Modules of an outdoor home energy stack plug into each other: a connector block on the lower one enters a well in the upper one. This part keeps water away from the contacts between them.

- **Well:** the datum is the centre of its flat roof, which faces down. It measures 47.5 × 93.5 mm at the roof and 48.1 × 94.1 mm at 26.5 mm below. A soft part may press lightly on the walls.
- **Block:** its top is 47 × 93 mm with a 1 mm chamfer all round. It stops 4 mm below the roof, where steel frames take the weight.
- **Contacts:** their recesses fill a central field of 27 × 81 mm in the roof, which must stay free.
- **Service:** the part stays on the roof when the modules are lifted apart.
- **Environment:** rain, −25 to 55 °C.
- **Quantity:** one a module, 4,000 a year.

The seal has to fill a 4 mm gap all round the contacts without holding the modules apart. Closed-cell EPDM foam does that: it yields easily, and its cells don't soak up water. Solid rubber squeezed as far would push much harder on the block.

The foam is 6 mm thick, so the block squeezes it by 2 / 6 = 33%. If the gap comes out 0.5 mm wider, 25% is left.

The ring is 6 mm wide. Inside its chamfer the block's flat top is 45 mm across and the ring's opening 36 mm, so 4.5 mm of each side bears fully. The 36 × 82 mm opening clears the contact recesses.

Outside, 48 × 94 mm is about 0.2 mm a side more than the well has at its roof. The foam therefore lies against the walls and needs no other location.

It is die cut in one piece from self-adhesive sheet. The adhesive holds it overhead when the modules part, and a ring without joints has no seam to leak.

CAD program (CadQuery, mm):

```python
"""Stack seal, z up. The origin is the centre of its underside, 6 mm below the well's roof; the top face sticks to the roof."""

import cadquery as cq

BLOCK_W = 48
BLOCK_L = 94
FOAM_T, FOAM_W = 6, 6  # the block of the layer below squeezes it to 4


def block(width, length, corner, height):
    return cq.Workplane("XY").rect(width, length).extrude(height).edges("|Z").fillet(corner)


result = block(BLOCK_W, BLOCK_L, 3, FOAM_T).cut(
    block(BLOCK_W - 2 * FOAM_W, BLOCK_L - 2 * FOAM_W, 3, FOAM_T)
)
```
